Four leaning panels meet a flat deck at the top of a rover's hood, and this part ties them together. The deck is 320 mm wide, 335 mm long and 3 mm thick. Take the middle of its underside as the datum.

- **Deck:** sixteen M3 screws from above, on a 90 mm grid, four by four.
- **Panels,** 1.5 mm thick: the sides lean 19.1°, the front 24.4°, the rear 30.1°. M2.5 screws sit 7 mm down the slope. On the ends there are seven, 38 mm apart about the middle. On each side they are at 28, 61, 94 and 127 mm to the front and 0.8 mm more to the rear.
- **Heat:** a copper pad, 110 mm square, presses up under the middle with 15 W for the deck. The four inner deck screws pass through and hold it.
- **Lamps:** four M2.5 screw tips come through the deck 125 mm to the rover's right and 131 mm to its left, 146.5 and 156.5 mm forward.
- **Stop button and patch antenna:** both hang through the deck, with nuts under it. The button is 68 mm to the right and 91.5 mm to the rear, its nut 25.4 mm across the corners and its body 29 mm deep. The antenna's stud is 86 mm to the right and 63.5 mm to the rear, its nut 15 mm across the corners.

Corner posts take up to 25 mm of each edge from the corners. Lifting the hood puts 53 N on it. Two a year.

Forty-two screws end in this part where no nut can be held, so it is a 3 mm sheet of 5052 that takes the threads itself: twelve M3 for the deck and thirty M2.5 for the panels. Laser, brake and a jig for drilling and tapping suit two a year. The M2.5 holes lie only 3.3 to 4.4 mm from the bends, which would pull lasered ones oval, so they are drilled after bending.

Each edge has a flange bent down to its panel's lean: 70.9° at the sides, 65.6° at the front and 59.9° at the rear. The flanges stop 27 mm from the deck's corners and leave the posts their place.

Eight windows, 76 mm square, lighten the flat and leave 14 mm ribs along the screw lines. The one at the right rear also lets the stop button and the antenna's stud through, with 3 mm or more round their nuts. The middle field stays solid, because the copper pad's heat has to cross it to the deck; an open one would leave an air gap there. The four screws round it pass through 3.4 mm holes and clamp pad, frame and deck together. Four more such holes clear the lamp screws' tips.

CAD program (CadQuery, mm):

```python
"""Top frame, drawn in its place on the rover: the front is -y, the left is +x, the ground is z = 0.
The middle of the deck's underside is at (0, -13.5, 500)."""

from math import atan, cos, degrees, radians, sin, tan
import cadquery as cq

SHELF_Z = 284
BASE_HALF_W = 235
BASE_HALF_L = 279
DECK_Z = 500
DECK_HALF_W = 160
DECK_FRONT = -181
DECK_REAR = 154
RISE, DECK_Y = DECK_Z - SHELF_Z, (DECK_FRONT + DECK_REAR) / 2
DECK_GRID = 90
DECK_SCREWS = [(DECK_GRID * (i - 1.5), DECK_Y + DECK_GRID * (j - 1.5)) for i in range(4) for j in range(4)]
STRAP_SCREWS = [(x, y) for x, y in DECK_SCREWS if abs(x) < DECK_GRID and abs(y - DECK_Y) < DECK_GRID]
FACES = {"front": ((0, -1, 0), BASE_HALF_L, -DECK_FRONT), "rear": ((0, 1, 0), BASE_HALF_L, DECK_REAR),
         "left": ((1, 0, 0), BASE_HALF_W, DECK_HALF_W), "right": ((-1, 0, 0), BASE_HALF_W, DECK_HALF_W)}
LEAN = {face: degrees(atan((base - top) / RISE)) for face, (_, base, top) in FACES.items()}
SLANT = {face: RISE / cos(radians(lean)) for face, lean in LEAN.items()}
PANEL_T = 1.5
EDGE_INSET, TOP_INSET, SIDE_TOP_PITCH, END_TOP_PITCH = 10.5, 7, 33, 38
RAIL_T = 3
FRAME_FLANGE, FRAME_CORNER, FRAME_RIB = 8.5, 27, 14
LAMP_X = 128
LAMP_Y = -165
LAMP_FOOT_SCREWS = [(3, -5), (3, 5)]
LAMP_SCREWS = [(at + x, LAMP_Y + y) for at in (-LAMP_X, LAMP_X) for x, y in LAMP_FOOT_SCREWS]
CLEARANCE = {2.5: 2.9, 3: 3.4, 4: 4.5, 5: 5.5, 6: 6.6}


def face_plane(face):
    """A panel's outer face: x to the right as seen from outside, y up the slope from the shelf."""
    (x, y, _), base, _ = FACES[face]
    lean = radians(LEAN[face])
    return cq.Plane(origin=(x * base, y * base, SHELF_Z), xDir=(-y, x, 0), normal=(x * cos(lean), y * cos(lean), sin(lean)))


def side_edge(end, s):
    """Where a side panel's face meets that end's, s up the slope; the front is positive."""
    _, base, top = FACES[end]
    return (base + (top - base) * s / SLANT["right"]) * (1 if end == "front" else -1)


def top_screws(face):
    """The screws along a panel's top edge that reach the frame's flange."""
    top = SLANT[face] - TOP_INSET
    if face in ("front", "rear"):
        return [(END_TOP_PITCH * k, top) for k in range(-3, 4)]
    hand = -1 if face == "left" else 1
    return [(hand * (side_edge(end, top) + way * (EDGE_INSET + k * SIDE_TOP_PITCH)), top)
            for end, way in (("front", -1), ("rear", 1)) for k in range(1, 5)]


def folded_flange(width, turn):
    """A bend and its flange, folded down; the root is on the x axis and y leads out."""
    a = radians(turn)

    def on_bend(r, angle):
        return r * sin(angle), r * cos(angle) - RAIL_T

    return (
        cq.Workplane("YZ")
        .moveTo(0, RAIL_T)
        .threePointArc(on_bend(2 * RAIL_T, a / 2), on_bend(2 * RAIL_T, a))
        .line(FRAME_FLANGE * cos(a), -FRAME_FLANGE * sin(a))
        .line(-RAIL_T * sin(a), -RAIL_T * cos(a))
        .lineTo(*on_bend(RAIL_T, a))
        .threePointArc(on_bend(RAIL_T, a / 2), (0, 0))
        .close()
        .extrude(width / 2, both=True)
        .edges(cq.selectors.ParallelDirSelector(cq.Vector(0, sin(a), cos(a))))
        .fillet(2)
    )


flanges, corners = [], []
for face, heading in (("front", 270), ("left", 0), ("rear", 90), ("right", 180)):
    (out_x, out_y, _), _, top = FACES[face]
    turn, lengthwise = 90 - LEAN[face], face in ("left", "right")
    reach = top - PANEL_T / cos(radians(LEAN[face])) - 2 * RAIL_T * tan(radians(turn / 2))
    x, y = out_x * reach, out_y * reach + DECK_Y * lengthwise
    width = (DECK_REAR - DECK_FRONT if lengthwise else 2 * DECK_HALF_W) - 2 * FRAME_CORNER
    corners += [(x + out_y * u, y - out_x * u) for u in (width / 2, -width / 2)]
    flanges.append(
        folded_flange(width, turn)
        .rotate((0, 0, 0), (0, 0, 1), heading - 90)
        .translate((x, y, DECK_Z - RAIL_T))
    )

underside = cq.Workplane("XY", origin=(0, 0, DECK_Z - RAIL_T))
windows = (
    underside
    .pushPoints([(DECK_GRID * i, DECK_Y + DECK_GRID * j) for i in (-1, 0, 1) for j in (-1, 0, 1) if i or j])
    .rect(DECK_GRID - FRAME_RIB, DECK_GRID - FRAME_RIB)
    .extrude(RAIL_T)
    .edges("|Z")
    .fillet(8)
)
frame = (
    underside.polyline(corners).close().extrude(RAIL_T)
    .pushPoints([p for p in DECK_SCREWS if p not in STRAP_SCREWS]).circle(3 / 2).cutBlind(RAIL_T)  # M3
    .pushPoints(STRAP_SCREWS).circle(CLEARANCE[3] / 2).cutBlind(RAIL_T)
    .pushPoints(LAMP_SCREWS).circle(CLEARANCE[3] / 2).cutBlind(RAIL_T)  # room for their tips
    .cut(windows)
)
for flange in flanges:
    frame = frame.union(flange)
for face in FACES:
    holes = (
        cq.Workplane(face_plane(face))
        .pushPoints(top_screws(face))
        .circle(2.5 / 2)  # M2.5
        .extrude(-(PANEL_T + RAIL_T + 0.2))
    )
    frame = frame.cut(holes)

result = frame
```
